The wrist of a robot arm is a cast half shell, open towards −y at the plane y = 0, and needs its other half closed. The origin lies on the wrist's pitch axis, which runs along y, and z points up. The casting offers M3 threads in that plane at (x, z) = (127, 30), (25, 39) and (24, −35). A drive stands on a vertical axis at x = 88, in a cast ring 82.6 mm across from z = −52 to −29. Two of the ring's M4 screws, with 7.6 mm heads, lie at z = −38, 30° either side of −y, and must be reachable with the cover on. A round keypad needs a 66 mm opening at (88, 0, 66), tilted by 10°, half of it in this part. The keypad snaps in, and one of its two barbs hooks under this half's rim, which must be 9 mm deep. Boards and wires fill the inside. It takes only knocks. We make 100 a year.

The cover carries no load, but it has a doubly curved outside, deep screw wells and an undercut opening. At 100 a year a mould for that doesn't pay, so it is printed in PA12 and painted.

The wall is 2.2 mm. Over the drive it follows a radius of 44 mm, which leaves 0.5 mm to the cast ring, so the cover seats on its parting edge and not on the ring. Towards −y it closes in a tapering cap that ends at y = −58, with a shallow sunk panel in its end.

Three bosses meet the casting's threads. Each has a well whose floor is 4 mm thick, so an M3 × 10 button screw grips 6 mm of thread and its head disappears. Two 8.5 mm holes at z = −38 let the M4 heads and a key through to the ring. The top edge is cut by half of the keypad's 66 mm circle. There the rim is 9 mm deep, and open below for the keypad's barb.

CAD program (CadQuery, mm):

```python
"""Wrist cover."""

import math
import cadquery as cq

WRIST_OFFSET = 88
HAND_SEAM = 30
FLANGE_SEAM = 52
SEAM_GAP = 0.5  # each link ends this far short of its joint's seam
HAND_R, FLANGE_R = 44, 44
COVER_WALL = 2.2
COLUMN_ROWS = [(FLANGE_R, -FLANGE_SEAM), (FLANGE_R, -31), (47, -19), (48.5, 10), (47, 40), (41, 65), (32, 83)]  # radius, height
KEYPAD_HEIGHT, KEYPAD_TILT = 66, 10
CAP_ROWS = [(HAND_SEAM, HAND_R, 68, 7, 50), (-14, HAND_R, 68, 7, 50), (-28, HAND_R, 54, 3, 46), (-42, 41, 32, 0, 40), (-53, 34, 22, 0, 31), (-58, 28, 20, 0, 24)]  # y, rear radius; front circle's x, z and radius
COVER_SCREWS = [(127, 30), (25, 39), (24, -35)]  # x and z where the cover's bosses meet the casting's
BOSS_R = 4.5
WELL_FLOOR = 4
RADIAL_ANGLES = (-60, -120)  # screws from a link into a drive
KEYPAD_OPENING = 33
KEYPAD_RIM = 9
SCREW_Z, HEAD_R, COUNTERBORE = 14, 40.8, 8.5
SCREW_CLEAR = 3.4

KEYPAD = cq.Plane(cq.Location((WRIST_OFFSET, 0, KEYPAD_HEIGHT), (0, KEYPAD_TILT, 0)))


def largest(body):
    return cq.Workplane(obj=max(body.solids().vals(), key=lambda s: s.Volume()))


def outline(ring, first):
    """A smooth outline through the points, in four quarters. The first of a loft has faint corners, which keep the loft from twisting."""
    n, quarter = len(ring), list(range(len(ring) // 4 + 1))

    def slope(i):
        return (ring[(i + 1) % n] - ring[(i - 1) % n]) * (2 / 3) - (ring[(i + 2) % n] - ring[(i - 2) % n]) * (1 / 12)

    return cq.Wire.assembleEdges([
        cq.Edge.makeSpline(
            [ring[(a + i) % n] for i in quarter],
            tangents=None if first else [slope(a), slope(a + n // 4)],
            parameters=quarter,
            scale=False,
        )
        for a in range(0, n, n // 4)
    ])


def egg(y, rear, x, z, front, points=32):
    """Points round a circle on the wrist's axis and a second one ahead of it."""
    apart, lean = math.hypot(x, z), math.atan2(z, x)
    open_by = math.acos((rear - front) / apart)
    nose, side, back = front * open_by, apart * math.sin(open_by), rear * (math.pi - open_by)
    half = nose + side + back
    ring = []
    for k in range(points):
        s = 2 * half * ((0.04 + k / points) % 1)  # way round from the tip of the nose
        sign = 1 if s <= half else -1
        s = min(s, 2 * half - s)
        if s < nose:
            u, v = apart + front * math.cos(s / front), front * math.sin(s / front)
        elif s < nose + side:
            u = apart + front * math.cos(open_by) - (s - nose) * math.sin(open_by)
            v = front * math.sin(open_by) + (s - nose) * math.cos(open_by)
        else:
            angle = open_by + (s - nose - side) / rear
            u, v = rear * math.cos(angle), rear * math.sin(angle)
        v *= sign
        ring.append(cq.Vector(u * math.cos(lean) - v * math.sin(lean), y, u * math.sin(lean) + v * math.cos(lean)))
    return ring


def wrist_skin(wall=0.0):
    """The wrist's outer body, or the room that a wall leaves in it."""
    rows = [(wall - r, z) for r, z in COLUMN_ROWS]
    foot = rows[0][1] + SEAM_GAP - bool(wall)
    column = (
        cq.Workplane("YZ", origin=(WRIST_OFFSET, 0, 0))
        .spline(rows[1:], tangents=[(0, 1), (0.6, 1)])
        .lineTo(0, rows[-1][1])
        .lineTo(0, foot)
        .lineTo(rows[0][0], foot)
        .close()
        .revolve(360, (0, 0, 0), (0, 1, 0))
    )
    above = cq.Workplane(KEYPAD).workplane(offset=-KEYPAD_RIM * bool(wall)).rect(300, 300).extrude(100)

    (seam, *full), (bend, *_) = CAP_ROWS[:2]
    seam -= SEAM_GAP + wall
    rows = [(seam + (bend - seam) * k / 4, *full) for k in range(4)]
    rows += [(y + wall * k / 4, *sizes) for k, (y, *sizes) in enumerate(CAP_ROWS[1:])]
    cap = cq.Solid.makeLoft([
        outline(egg(y, rear - wall, x, z, front - wall), k == 0)
        for k, (y, rear, x, z, front) in enumerate(rows)
    ])
    return column.cut(above).union(cq.Workplane(obj=cap))


def screw_bosses(r, start=-12):
    """Cones with 1 degree of draft on the cover screws' lines, from the casting's boss into the cover."""
    draft = math.tan(math.radians(1))
    cone = cq.Solid.makeCone(r + start * draft, r + 70 * draft, 70 - start, cq.Vector(0, 0, start), cq.Vector(0, 0, 1))
    return cq.Workplane("XZ").pushPoints(COVER_SCREWS).eachpoint(lambda loc: cone.moved(loc), True)


cover_room = largest(wrist_skin(COVER_WALL).cut(screw_bosses(BOSS_R + 0.3)))

# all that lies on the casting's side of the parting
cast_side = cq.Workplane("XY").box(600, 300, 600, centered=(True, False, True))

cover = wrist_skin().cut(cast_side).cut(cover_room)
cover = cover.cut(cq.Workplane(KEYPAD).workplane(offset=1).circle(KEYPAD_OPENING).extrude(-(KEYPAD_RIM + 2)))

# sunk panel in the cap
y, rear, x, _, front = CAP_ROWS[-1]
panel = [(p.x, p.z) for p in egg(0, rear - 3, x, 0, front - 3)]
cover = cover.cut(
    cq.Workplane("XZ", origin=(0, y, 0))
    .spline(panel, periodic=True, parameters=list(range(len(panel) + 1)), makeWire=True)
    .extrude(0.8, both=True)
)

# counterbores for the screws that hold the drive in its seat
reach = 9
for angle in RADIAL_ANGLES:
    c, s = math.cos(math.radians(angle)), math.sin(math.radians(angle))
    at = (WRIST_OFFSET + (HEAD_R + reach) * c, (HEAD_R + reach) * s, SCREW_Z - FLANGE_SEAM)
    cover = cover.cut(
        cq.Workplane(cq.Plane(origin=at, xDir=(0, 0, 1), normal=(-c, -s, 0)))
        .circle(COUNTERBORE / 2)
        .extrude(reach)
    )

# screw wells
cover = cover.cut(cq.Workplane("XZ").pushPoints(COVER_SCREWS).circle(SCREW_CLEAR / 2).extrude(5))
cover = cover.cut(screw_bosses(3, WELL_FLOOR))

result = largest(cover)
```
